Design the shaft for a small direct-drive rotor motor. Heights are from the motor's mounting face, along the axis.
- Two ball bearings, 4 mm bore, 4 mm wide, at 0 to 4 and 14 to 18 mm; their inner rings are 5.6 mm outside. The shaft enters them from above.
- The rotor bell's hub, bore 4.00 mm, sits at 18.5 to 22 mm and must stay fixed without further parts.
- A blade clamp plate with a 4.2 mm hole lies at 25.6 to 26.6 mm and should be centred; nothing may stand above it.
- Below the mounting face there is room for 3 mm.

The rotor pulls upward with up to 11 N at up to 6,300 rpm; drive torque passes from magnets to blades in the bell, not through the shaft. Damp air, no repainting. 12,000 a year.

Torque stays in the bell, so the shaft only guides it and holds it down: a plain turned part, 28.6 mm long, in stainless steel 303, which cuts freely and needs no coating.

The lower part is 4 mm for both bearings. A collar of 5.4 mm, 0.5 mm high, fills the space between the upper bearing and the hub. It bears on the inner ring only, as that is 5.6 mm across.

Above the collar the diameter is 4.03 mm, a press fit of 0.03 mm in the hub. The same diameter runs on to 26.6 mm, centres the clamp plate and ends flush with it.

The upward pull is taken by a clip in a groove just below the lower bearing. At 3.2 mm the groove still has 8 mm², so 11 N makes 1.4 MPa. The clip is 7 mm across and reaches 0.7 mm past the inner ring all round, so right against the bearing it would rub on the part that stands still. A loose spacer ring of 4.1 mm bore, 5.4 mm outside and 0.3 mm thick, slipped on before the clip, therefore goes between clip and inner ring. The groove lies 0.3 to 0.95 mm below the mounting face to make room for it; 1.05 mm of shaft is left below the groove. Both ends are chamfered by 0.3 mm for pressing in.

The model, in OpenSCAD:

```openscad
// Motor shaft.

$fn = 96;

BELL_Z = [4, 22];
SHAFT_D = 4;
BEARING_Z = [0, 14];
SPACER_T = 0.3;  // loose ring between the lower bearing's inner ring and the clip
BLADE_ROOT_T = 3;

r = SHAFT_D / 2;
collar = BEARING_Z[1] + 4;
top = BELL_Z[1] + BLADE_ROOT_T + 1.6;

// Radius and height above the mounting face, listed from the lower end up:
// bearing seat, collar, and the seat that is pressed into the bell.
module shaft_profile() {
    polygon([
        [0, -2],
        [r - 0.3, -2],
        [r, -1.7],
        [r, collar],
        [2.7, collar],
        [2.7, collar + 0.5],
        [r + 0.015, collar + 0.5],
        [r + 0.015, top - 0.3],
        [r - 0.3, top],
        [0, top]
    ]);
}

// DIN 6799 size 3.2; the spacer ring above it keeps the clip off the bearing's outer ring.
module shaft_groove() {
    translate([1.6, BEARING_Z[0] - SPACER_T - 0.65])
        square([3, 0.65]);
}

rotate_extrude()
    difference() {
        shaft_profile();
        shaft_groove();
    }
```
